Two doors close the front of a control cabinet, 1,200 mm wide and 1,980 mm high, that stands in coolant mist. This one covers one half, without latch or handle. Take the cabinet's side next to its hinges and the front plane of the frame as zero. The hinge axis lies 10 mm outside that side and 34 mm forward, with hinges 300 and 1,680 mm above the cabinet's lower edge; their leaves seat on a face 24 mm forward of the frame. The door swings by 180 degrees. The other door begins at 601.5 mm. A sponge strip, 15 mm wide and 30 mm high, sits inside the door and should be squeezed by about a quarter against the frame. It bears its own weight and a 3 kg strip that closes the gap in the middle. Six such doors are made yearly.

I make the door as a shallow pan of 2 mm DC01, laser-cut and folded on all four edges. The folds stiffen a sheet that is nearly 2 m high, and shield the sponge strip.

It measures 598 x 1,976 mm, which leaves 2 mm above and below and 3 mm to the other door. The pan is 22 mm deep, so its edges stop 2 mm short of the frame and the seal alone touches. From the inside of the skin to the frame is 22 mm, which squeezes the 30 mm strip by 27 percent. The skin's outside then lies 24 mm forward, where the hinge leaves are welded on.

Each corner has a 5 mm square cut out, so that neighbouring folds do not collide in the press brake. The door weighs about 20 kg.

The part in FreeCAD (millimetres):

```python
"""Cabinet door. A pan with four folded edges.

x = 0 is the cabinet's side next to the hinges, and the door lies toward -x; the frame's front plane is at y = -2,
and z = 0 is at mid-height. The hinge axis is at x = 10, y = 32.
"""

import FreeCAD as App
import Part
from FreeCAD import Vector
import math

UP = Vector(0, 0, 1)
BACK = Vector(0, 1, 0)
SIDES = (-1, 1)
CABINET_SIZE = (1200, 500, 1980)
CABINET_SHEET = 2
DOOR_DEPTH = 22
DOOR_XS = (1.5 - CABINET_SIZE[0] / 2, -0.5)
DOOR_HALF = CABINET_SIZE[2] / 2 - 2


def both(half):
    return -half, half


def bend(x, y, radius, side):
    """A quarter arc about (x, y), from its side to its top."""
    mid = radius * math.sqrt(0.5)
    return Part.Arc(
        Vector(x + side * radius, y, 0),
        Vector(x + side * mid, y + mid, 0),
        Vector(x, y + radius, 0),
    ).toShape()


def folded(low, high, depth, thick, start, end):
    """A sheet folded down at x = low and x = high, bent to an inside radius of one thickness, from z = start to end."""
    outer = 2 * thick
    spring = depth - outer
    edges = []
    for inset, radius in ((0, outer), (thick, thick)):
        a, b, top = low + inset, high - inset, depth - inset
        edges += [
            Part.makeLine(Vector(a, 0, 0), Vector(a, spring, 0)),
            bend(low + outer, spring, radius, -1),
            Part.makeLine(Vector(low + outer, top, 0), Vector(high - outer, top, 0)),
            bend(high - outer, spring, radius, 1),
            Part.makeLine(Vector(b, spring, 0), Vector(b, 0, 0)),
        ]
    edges += [
        Part.makeLine(Vector(low, 0, 0), Vector(low + thick, 0, 0)),
        Part.makeLine(Vector(high - thick, 0, 0), Vector(high, 0, 0)),
    ]
    face = Part.Face(Part.Wire(Part.sortEdges(edges)[0]))
    face.translate(UP * start)
    return face.extrude(UP * (end - start))


(left, right), t = DOOR_XS, CABINET_SHEET
gap = 2 * t
sides = folded(left, right, DOOR_DEPTH, t, *both(DOOR_HALF - gap))
ends = folded(*both(DOOR_HALF), DOOR_DEPTH, t, left + gap, right - gap).rotated(Vector(0, 0, 0), BACK, 90)

corners = [
    Part.makeBox(5 * t, DOOR_DEPTH, 5 * t, Vector(x - 2.5 * t, 0, side * DOOR_HALF - 2.5 * t))
    for x in DOOR_XS
    for side in SIDES
]

result = sides.fuse(ends).removeSplitter().cut(corners).removeSplitter()
Part.show(result)
```
